We need a piece that joins a gearmotor's output shaft to a robot wheel and can be fitted by a pupil with hex keys.

Measure from the shaft's free end. The shaft is 4 mm in diameter, with a flat that leaves 3.5 mm, and 24 mm of flatted length is free. The wheel's hub has a hexagon socket, 12.15 mm across flats and about 11 mm long. The socket's floor lies 16.5 mm beyond the shaft's end, is 1.8 mm thick and has a 3.4 mm hole in the middle. An M3 x 8 screw comes through it from outside to keep the wheel on.

The drive gives up to 0.14 N m in both directions. The wheel hangs on this piece alone, with up to 6.6 N at its rim. The wheel must come off without disturbing the fixing on the shaft. Quantity: 4,000 a year.

Hexagon bar, 12 mm across flats, already has the form that the hub needs, so the coupling is sawn from brass bar and turned from both ends. Free-machining brass cuts fast and does not rust.

It is 28 mm long: 16.5 mm bridges the gap to the hub's floor and 11.5 mm sits on the shaft. The 4 mm bore is 13 mm deep, 1.5 mm more than the shaft enters.

The outer 12 mm stay hexagonal and fill the socket. The rest is turned to 11 mm. An M3 set screw, 4 mm from the inner end, bears on the shaft's flat. It stays tight when the wheel comes off, because the wheel has its own screw in the other end.

That end is threaded for 8 mm, and the hub's screw enters 6.2 mm. Between the thread's hole and the shaft's bore 5.5 mm of solid brass remain. Chamfers lead in the shaft and the hub.

CAD program (CadQuery, mm):

```python
"""Coupling. Its inner end is at z = 0 and the shaft's free end lies at z = 11.5; the set screw enters from +x."""

from math import sqrt
import cadquery as cq

M3 = 3
M25 = 2.5
SHAFT_D = 4
HEX = 12
COUPLING_LENGTH, COUPLING_HEX, COUPLING_D, COUPLING_CHAMFER = 28, 12, 11, 0.5
COUPLING_BORE, COUPLING_THREAD, COUPLING_HOLE, SET_SCREW_AT = 13, 8, 9.5, 4


def turned(points):
    """A solid of revolution about z through (radius, z) points."""
    return cq.Workplane("XZ").polyline(points).close().revolve(360, (0, 0), (0, 1))


neck, edge = COUPLING_LENGTH - COUPLING_HEX, COUPLING_CHAMFER
corner = HEX / sqrt(3) + 0.2
outline = turned([(0, 0), (COUPLING_D / 2 - edge, 0), (COUPLING_D / 2, edge), (COUPLING_D / 2, neck), (corner, neck),
                  (corner, COUPLING_LENGTH - (corner - HEX / 2 + edge)), (HEX / 2 - edge, COUPLING_LENGTH), (0, COUPLING_LENGTH)])
bore = turned([(0, 0), (SHAFT_D / 2 + 0.3, 0), (SHAFT_D / 2, 0.3), (SHAFT_D / 2, COUPLING_BORE), (0, COUPLING_BORE)])
top = cq.Workplane("XY", origin=(0, 0, COUPLING_LENGTH))

result = (
    cq.Workplane("XY")
    .polygon(6, 2 * HEX / sqrt(3))
    .extrude(COUPLING_LENGTH)
    .intersect(outline)
    .cut(bore)
    .cut(top.circle(M3 / 2).extrude(-COUPLING_THREAD, combine=False))
    .cut(top.circle(M25 / 2).extrude(-COUPLING_HOLE, combine=False))
    .cut(cq.Workplane("YZ", origin=(0, 0, SET_SCREW_AT)).circle(M3 / 2).extrude(HEX))
)
```
